- Upright support for a laser scanner's arm on a moving slide. Heights are from the slide's lower face.
- It mounts on an upright steel plate, 20 mm thick, which can be tapped. The free area is 82 mm wide, between a terminal box and the plate's edge, and ends at 160 mm high.
- An aluminium beam passes below, with its top at 40 mm.
- A joint plate, 110 mm wide and 78 mm high, is welded to the post's front, parallel to the mounting plate and centred at 396 mm.
- Arm and scanner weigh 7.5 kg, centred 310 mm in front of that joint; the scanner's far end is 760 mm out.
- The scanner should not droop by more than 0.1 mm through this post.
- Sixty a year; spatter and dust.

Droop decides, not strength. About the post's axis, 30 mm behind its front, the load's moment is 7.5 × 9.81 × 0.34 = 25 N·m.

S355 box section of 60 × 60 × 4 mm is sawn to 385 mm and drilled. It fits the 82 mm space, and its flat front takes the joint plate's weld. Between the upper screw and the joint it tilts by 25,000 × 265 / (210,000 × 450,000) = 0.00007 rad, which is 0.06 mm at the scanner's end, 790 mm from the post's axis. The rear wall gives too: the upper screw holds 25,000 / 85 = 290 N, which bends the 4 mm wall round its head by roughly 0.003 mm and adds 0.003 × 790 / 85 = 0.03 mm. In all that is about 0.09 mm, just within the 0.1 mm.

The foot starts at 46 mm, 6 mm above the beam. Two M10 screws sit 25 and 85 mm up the post, both within the mounting plate. Their heads bear inside on the rear wall, so the tube isn't squeezed; 18 mm holes in the front wall let screw and key in. No foot flange is needed, and there would be little room for one.

The model, in CadQuery:

```python
"""Scanner post. The origin is in the middle of its foot, 46 above the slide's lower face; y points up, and z to the front, away from the mounting plate."""

import cadquery as cq

M10_HOLE = 11
M10_SINK = 18
POST_W = 60
POST_WALL = 4
POST_H = 385
POST_SCREWS = [(0, 25), (0, 85)]


def box_tube(w, h, wall, length):
    outside = cq.Workplane("XZ").rect(w, h).extrude(-length).edges("|Y").fillet(1.5 * wall)
    inside = cq.Workplane("XZ").rect(w - 2 * wall, h - 2 * wall).extrude(-length).edges("|Y").fillet(0.5 * wall)
    return outside.cut(inside)


def clearance(screws, grip, sink):
    """The holes that these screws pass, counterbored by sink."""
    seat = cq.Workplane("XY").workplane(offset=grip - POST_W / 2).pushPoints(screws)
    holes = seat.circle(M10_HOLE / 2).extrude(-grip)
    sinks = seat.circle(M10_SINK / 2).extrude(sink)
    return holes.union(sinks)


def make_scanner_post():
    post = box_tube(POST_W, POST_W, POST_WALL, POST_H)
    return post.cut(clearance(POST_SCREWS, POST_WALL, sink=POST_W))


result = make_scanner_post()
```
